The two arms of our burying tool slide sideways on a main tube. A second, parallel bar, 300 away, must stop them from turning about it. That bar is yours, one a year.

Datum: its middle. Two stainless plates, from 25 to 45 on each side, are cut to suit the bar and welded to it. End plates have their inner faces at ±360, each with a 22 mm hole on the axis, and must be removable. In between, bronze bushes with a bore of 100 slide along the bar. After welding, the distance to the main tube can be 0.4 out.

The tool's ram can put 25 kNm on the arms at mid-swing, and one arm may take all of it, centred up to 260 out. Seawater and sand, with no lubrication.

The moment arrives as 25 / 0.3 = 83 kN across the bar. I treat it as a cantilever from the welded plate and ignore the help of the end plate: 83 x (260 - 45) = 17.8 kNm. A solid bar of 99 has 95,000 mm³, so it sees 187 MPa. Even without that help this is within the roughly 200 at which 316 yields, and 316 welds to the plates and stands the sea.

The main tube locates the arms, so this bar should not. At 99 in bushes of 100 it has half a millimetre on each side, which takes up the 0.4 of welding error without jamming.

It is 720 long, turned and then ground for the bushes. Each end has an M20 thread, 43 deep, for the bolt that holds the end plate. The ends are chamfered by 1 to lead the bushes on.

The model, in CadQuery:

```python
"""Guide bar."""

import cadquery as cq

PITCH = {3: 0.5, 5: 0.8, 6: 1, 8: 1.25, 10: 1.5, 12: 1.75, 16: 2, 20: 2.5}
RUN = 0.1


def tap_drill(d, series=PITCH):
    return round(d - series[d] + 0.01, 1)


def drilled(d, depth):
    """Blind holes that end in the point of a 118 degree drill."""
    return (
        cq.Workplane("XZ")
        .polyline([(0, 0), (d / 2, 0), (d / 2, -depth), (0, -depth - 0.3 * d)])
        .close()
        .revolve(360, (0, 0), (0, 1))
    )


def tapped(d, depth, series=PITCH):
    """Blind threads, drilled three pitches deeper."""
    thread = cq.Workplane("XY").circle(d / 2).extrude(-depth)
    return drilled(tap_drill(d, series), depth + 3 * series[d]).union(thread)


def pin(d, length, thread):
    """A ground pin about its middle, tapped at both ends."""
    hole = tapped(thread, 2 * thread + 3).translate((0, 0, length / 2))
    return (
        cq.Workplane("XY")
        .circle((d - RUN) / 2)
        .extrude(length / 2, both=True)
        .faces("<Z or >Z")
        .edges()
        .chamfer(1)
        .cut(hole)
        .cut(hole.mirror("XY"))
    )


CARRIER_HALF = 360
BAR_D = 100
GUIDE_D = BAR_D - 1
GUIDE_BAR = (GUIDE_D + RUN, 2 * CARRIER_HALF, 20)

result = pin(*GUIDE_BAR)
```
